Design the moving body that brings the beam's outlet close to the patient. It slides 300 mm along the beam, and the whole nozzle turns round the patient, so it also works lying on its side.

Heights are from the isocentre with the body drawn back. A square aluminium frame, 400 mm across with 50 mm corners, joins it below at 573; an aluminium head plate joins it above at 1220, of the same outline but for an ear that takes the drive, 85 mm out from a side without a guide block. Two guide blocks hold the body, their faces 200 mm either side of the beam, centred at 1140, each with four M8 threads on a 50 mm square. It passes through an opening 408 mm square with 54 mm corners. Keep 260 x 260 mm clear for the beam.

About 12 kg hangs on the lower frame. Keep the body itself under 25 kg. Three a year.

A square tube does everything here: it guides, carries the outlet and leaves the middle open. I take a 400 mm tube with 50 mm corners and an 8 mm wall, 647 mm long. No stock extrusion is that large, and three a year don't pay for a die, so it is bent from 8 mm sheet in 5052-H32 as two U-shaped halves. They are butt-welded down the middle of the two walls that meet no block, and the seams are ground flush outside. That leaves 4 mm to the opening all round and 384 mm inside, well clear of the beam. It weighs about 21 kg.

Lying on its side, the load about the blocks is 12 kg at 567 mm plus the tube's 21 kg at 244, together 117 N m. Two blocks share it over screw rows 50 mm apart, so each screw pulls with about 0.6 kN. As a beam the tube hardly notices that; the 8 mm is there for the flat wall under the screw heads and for the welds at both ends.

The only machining is four 9 mm holes in each of the two walls that meet the blocks, centred 567 mm from the lower end. The screws go in from inside, so nothing stands out past the 400 mm that must pass the opening.

The part in FreeCAD (millimetres):

```python
"""Snout. It stands on z = 0, its lower end, which lies 573 from the isocentre; z runs away from the isocentre, and the guide blocks are at either end of x."""

import FreeCAD as App
import Part
from FreeCAD import Vector

SNOUT = 400
SNOUT_R = 50
SNOUT_WALL = 8
SNOUT_FACE = 520
SNOUT_TOP = 1220
TOUCH_T = 12
SLOT_FLOOR_T = 6
SLOT_T = 25
SNOUT_FOOT_T = 10
GUIDE_Z = 1140
X = Vector(1, 0, 0)
SLOT_Z = SNOUT_FACE + TOUCH_T + SLOT_FLOOR_T
SNOUT_FROM = SLOT_Z + SLOT_T + SNOUT_FOOT_T
CLEAR = {8: 9}


def cleared(m, points, along, through):
    """Clearance holes."""
    return [Part.makeCylinder(CLEAR[m] / 2, through, p, along) for p in points]


def oblong(w, h, r, length):
    """A block on z = 0, centred on the z axis, with its upright edges rounded."""
    block = Part.makeBox(w, h, length, Vector(-w / 2, -h / 2, 0))
    return block.makeFillet(r, [e for e in block.Edges if e.BoundBox.ZLength > length / 2])


BLOCK_SCREWS = [(y, GUIDE_Z + z) for y in (-25, 25) for z in (-25, 25)]
w = SNOUT
h = SNOUT
wall = SNOUT_WALL
length = SNOUT_TOP - SNOUT_FROM
r = SNOUT_R

# each hole runs through both walls
holes = cleared(8, [Vector(-w / 2 - 1, y, z - SNOUT_FROM) for y, z in BLOCK_SCREWS], X, w + 2)

tube = oblong(w, h, r, length).cut(oblong(w - 2 * wall, h - 2 * wall, r - wall, length))
result = tube.cut(holes)
Part.show(result)
```
